We need the upper skin of the right wing panel, 40 a year, for a 110 kg unmanned aircraft.

Datum: X aft from the root's leading edge, Y out from the aircraft's middle, Z up from the chord plane. The chord is 469 mm at Y 150.5 and 292 mm at Y 2440, with a straight trailing edge at X 469. The inside follows a NACA four-digit thickness form, 11.2% of the chord high.

The skin is bonded to 12 ribs, at most 369 mm apart; a 30 mm spar cap centred on X 225; a root spar at X 385–391, inboard of Y 528; and a rear spar at X 361–367, outboard of Y 587. It meets the lower skin on the chord plane, where a glass tape bonded behind the nose seam laps 14 mm onto each skin, and a wing tip plugs into the outer end.

Control surfaces fill Y 592 to 2436. They turn about X 385, Z 5.9 and have a round nose of 14.5 mm radius.

The spar takes the bending. The skin sees 1.5 kPa of suction, rain and sun.

The spar takes the bending, so the skin needs to hold the wing's shape and close the box against twisting. I vacuum-form it in polycarbonate, 1.1 mm thick, and paint it. Over about 0.75 m², measured round the curve, that comes to some 0.99 kg.

The wing parts on its chord plane, so this half is a shallow dish that lifts straight off the mould. Its surface is ruled straight from root to tip.

Inboard, the skin runs to the trailing edge. From Y 588 outward it is routed away behind X 377, with a 4 mm inside corner, to make room for the control surfaces. That edge overhangs the rear spar by 10 mm and covers the first 6.5 mm of the surfaces' round noses, which narrows the gap without touching them.

The spar cap is flat, but the skin slopes across it, so only one edge of the cap meets the skin. The cap's front edge lies 3.3 mm too low at the root, and its rear edge 5 mm too low at the tip. I fill this wedge with thickened epoxy when the skin is bonded on, so that the cap holds the skin over its full width. That takes some 80 cm³, which adds about 0.1 kg to the wing.

No holes are needed. A thin skin over bays this wide may ripple under suction, and the wing's stiffness in twist has to be tested.

The part in FreeCAD (millimetres):

```python
"""Right upper skin. Thickened epoxy fills the wedge between it and the flat spar cap."""

import math
import FreeCAD as App
import Part
from FreeCAD import Vector

BOND, SEAM, SKIRT = 0.1, 0.16, 2.8  # glue line; the one between two half shells; how far the room in a half shell reaches past its rim
LEAN = math.tan(math.radians(1.5))  # draft of all formed walls
ROOT_Y, TIP_Y, ROOT_CHORD, TIP_CHORD = 150.5, 2440, 469, 292
THICKNESS = 0.224  # twice the height above the chord, in chords
WING_WALL, FOIL_EDGE = 1.1, 0.2
COVE_X, COVE_Y = 377, 588
X = Vector(1, 0, 0)


def rise_of(u, thickness):
    """Height of a NACA four-digit section at the share u of its chord."""
    return 5 * thickness * (0.2969 * u**0.5 - 0.126 * u - 0.3516 * u**2 + 0.2843 * u**3 - 0.1036 * u**4) + FOIL_EDGE * u


def foil_side(y, nose, chord, thickness, grow, count=16):
    """Points from nose to end on the upper side of a section, grow outside the inner face of its skin."""
    points = [Vector(nose - grow, y, 0)]
    for k in range(1, count + 1):
        u = (k / count) ** 2
        slope = (rise_of(u + 1e-5, thickness) - rise_of(u, thickness)) / 1e-5 / chord
        points.append(Vector(nose + u * chord, y, rise_of(u, thickness)) + Vector(-slope, 0, 1).normalize() * grow)
    return points


def curve(points):
    spline = Part.BSplineCurve()
    spline.interpolate(Points=points, Parameters=[float(k) for k in range(len(points))])
    return spline.toShape()


def half_foil(y, nose, chord, thickness, grow, skirt=0):
    """Half a section, closed along the chord or a skirt's depth beyond it."""
    points = foil_side(y, nose, chord, thickness, grow)
    edges, corners = [curve(points)], [points[-1]]
    if grow > 0:
        heel = Vector(nose + chord, y, rise_of(1, thickness))
        corners = [heel + X * grow]
        edges.append(Part.Arc(points[-1], heel + Vector(1, 0, 1).normalize() * grow, corners[0]).toShape())
    corners.append(Vector(corners[0].x + LEAN * (corners[0].z + skirt), y, -skirt))
    if skirt:
        corners.append(Vector(points[0].x - LEAN * skirt, y, -skirt))
    corners.append(points[0])
    edges += [Part.LineSegment(a, b).toShape() for a, b in zip(corners, corners[1:])]
    return Part.Wire(edges)


def chord_at(y):
    return ROOT_CHORD + (TIP_CHORD - ROOT_CHORD) * (y - ROOT_Y) / (TIP_Y - ROOT_Y)


def wing_half(grow, past=0, skirt=0):
    ends = [(y, chord_at(y)) for y in (ROOT_Y - past, TIP_Y + past)]
    return Part.makeLoft([half_foil(y, ROOT_CHORD - c, c, THICKNESS * c, grow, skirt) for y, c in ends], True, True)


def wing_room(depth=SKIRT):
    return wing_half(0, 10, depth)


def cove():
    box = Part.makeBox(ROOT_CHORD + 20 - COVE_X, TIP_Y + 20 - COVE_Y, 120, Vector(COVE_X, COVE_Y, -60))
    return box.makeFillet(4, [e for e in box.Edges if e.BoundBox.ZLength > 100])


skin = wing_half(WING_WALL, -BOND)
skin = skin.cut(wing_room())
skin = skin.cut(Part.makeBox(ROOT_CHORD + 100, TIP_Y + 100, 10, Vector(-50, 0, SEAM / 2 - 10)))
skin = skin.cut(cove())

result = skin
Part.show(result)
```
